A valve for ultrapure water, acids and bases is joined on site to 1/2 inch PFA tube, 12.7 mm outside and 9.5 mm inside, without heat. This insert goes into the tube's end and seals it to the valve's port.

Distances run outward from the port's inner lip.

- The lip has a 9.5 mm bore and is 12.2 mm outside. Around it is a groove out to 15.2 mm, 2.8 mm deep.
- The port's socket is 15.3 mm across at the lip, 15.6 mm at 12.5 mm, and ends at 13 mm.
- A union nut goes over the tube and pushes inward. Made up, its cone, 25° to the axis, narrows from 16.8 mm at 15.4 mm to 13 mm at 19.5 mm. Retightening moves it 0.5 mm further in.
- The joint holds 10 bar at proof and works at 10 to 80 °C.
- No metal or rubber may touch the liquid, and as little as possible should stay behind.
- 20,000 are needed a year.

Two seals are needed, one to the port and one to the tube, and both must come from the nut's push. PFA suits the liquid and can be moulded. Split jaws release the waist behind the bulge, and the tongue is kept free of their seams.

**Port side.** A tongue 1.6 mm thick is forced into the 1.5 mm groove and seals on both walls. It is 2.5 mm long, so it stops 0.3 mm short of the bottom and the face beside it can land on the lip.

**Tube side.** The nose starts at 9.3 mm to enter the 9.5 mm tube, then swells it over a rounded bulge of about 13.4 mm. The tube's wall thins there to about 1.2 mm, at equal cross-section. The nose's flank has the nut's 25° angle and leaves a 1 mm gap, so the wall is squeezed.

The bore narrows from 9.5 to 8.3 mm to keep 0.5 mm of wall at the tip. That raises its lower edge by 0.6 mm, and a shallow puddle stays behind.

CAD program (build123d, mm):

```python
"""Sleeve."""

from math import radians, tan
from build123d import *

SEAL_GRIP = 0.1
TUBE_ID = 9.5
PORT_END = 36
SOCKET_D, SOCKET_X, LIP_D, TONGUE_L = 15.2, 23, 12.2, 2.5
SLEEVE_FLANGE, SHANK_D, BULGE_D, BULGE_Z, ENTRY_D, ENTRY_ANGLE = 7, 12.2, 13.6, 16.5, 9.3, 25
ENTRY_SLOPE = 2 * tan(radians(ENTRY_ANGLE))
SLEEVE_L = BULGE_Z + (BULGE_D - ENTRY_D) / ENTRY_SLOPE


def section(*points):
    """Half section of a round piece, from (diameter, height) or (diameter, height, corner radius)."""
    face = Face(Wire.make_polygon([(d / 2, 0, z) for d, z, *_ in points]))
    for d, z, radius in (point for point in points if len(point) == 3):
        face = face.fillet_2d(radius, face.vertices().sort_by_distance((d / 2, 0, z))[:1])
    return face


inside, outside = LIP_D - SEAL_GRIP, SOCKET_D + SEAL_GRIP
with BuildPart() as sleeve:
    revolve(section((TUBE_ID, 0), (inside, 0), (inside, 0.6 - TONGUE_L), (LIP_D + 0.2, -TONGUE_L),
                    (SOCKET_D - 0.2, -TONGUE_L), (outside, 0.6 - TONGUE_L), (outside, 0),
                    (outside - 0.2, SLEEVE_FLANGE), (SHANK_D, SLEEVE_FLANGE), (SHANK_D, PORT_END - SOCKET_X, 2),
                    (BULGE_D, BULGE_Z, 2), (ENTRY_D, SLEEVE_L), (ENTRY_D - 1, SLEEVE_L)))

result = sleeve.part
```
